Four of these carry a 25 kg drone that may touch a level deck at 1 m/s with its rotors stopped, and they must spring back. Measured from the body's middle along the clamp's axis, the clamp grips a 16 mm round from 6 to 46 mm out; the skid's axis lies 322 mm out and 315 mm down in the leg's plane, and its fitting ends 24 mm short of that axis, on a line 77° below the level, with a plug 10.8 mm across and 18 mm long. A camera fills the space up to 100 mm out and from 20 mm below the clamp's axis; salt water is common, and the yearly number is 480.

A straight strut from clamp to skid would pass through the camera's space. So the leg starts level, with 54 mm of straight tube of which the clamp holds 40, bows down through 77° at a radius of 238 mm, and runs straight for the last 110 mm. At 100 mm out its underside is only about 11 mm below the axis.

The bow is also the spring. I estimate 24 N/mm a leg, so the landing takes 19 mm and puts 450 N on each foot. At the clamp's mouth, 450 N x 276 mm = 124 N m over 312 mm³ is 400 MPa. 6061 would stay bent; 7075-T6 yields at about 500.

The tube is 16 x 2.5 mm: the outside fits the clamp, and the 11 mm bore takes the 10.8 mm plug with 0.1 mm of glue all round. One bend in one plane makes all four legs alike. Anodising protects the alloy from salt. A drop test must confirm the margin.

The part in build123d (millimetres):

```python
"""Leg. The origin is the middle of its inner end, on the clamp's axis and 6 mm out from the body's middle; x runs outward, z up in the leg's plane."""

import math
from build123d import *

LEG_D, LEG_WALL = 16, 2.5
LEG_TOP_X, LEG_TOP_Z, LEG_FOOT_X = 54, 323, 84
LEG_TOP_L = 54
LEG_BEND_R = 238
LEG_BEND = 77
SLEEVE_D = 18
TEE_H = 24
SKID_Z = SLEEVE_D / 2


def sin(degrees):
    return math.sin(math.radians(degrees))


def cos(degrees):
    return math.cos(math.radians(degrees))


LEG_DROP = math.hypot(LEG_FOOT_X - LEG_TOP_X, LEG_TOP_Z - SKID_Z)
LEG_REACH = (LEG_DROP - LEG_BEND_R * (1 - cos(LEG_BEND))) / sin(LEG_BEND)  # from the bend to the skid's axis
d = LEG_D
wall = LEG_WALL
first = LEG_TOP_L
radius = LEG_BEND_R
angle = -LEG_BEND
last = LEG_REACH - TEE_H

with BuildPart() as tube:
    with BuildLine(Plane.XZ):
        root = Line((0, 0), (first, 0))
        bend = JernArc(root @ 1, (1, 0), radius, angle)
        PolarLine(bend @ 1, last, direction=bend % 1)
    with BuildSketch(Plane.YZ):
        Circle(d / 2)
        Circle(d / 2 - wall, mode=Mode.SUBTRACT)
    sweep()

result = tube.part
```
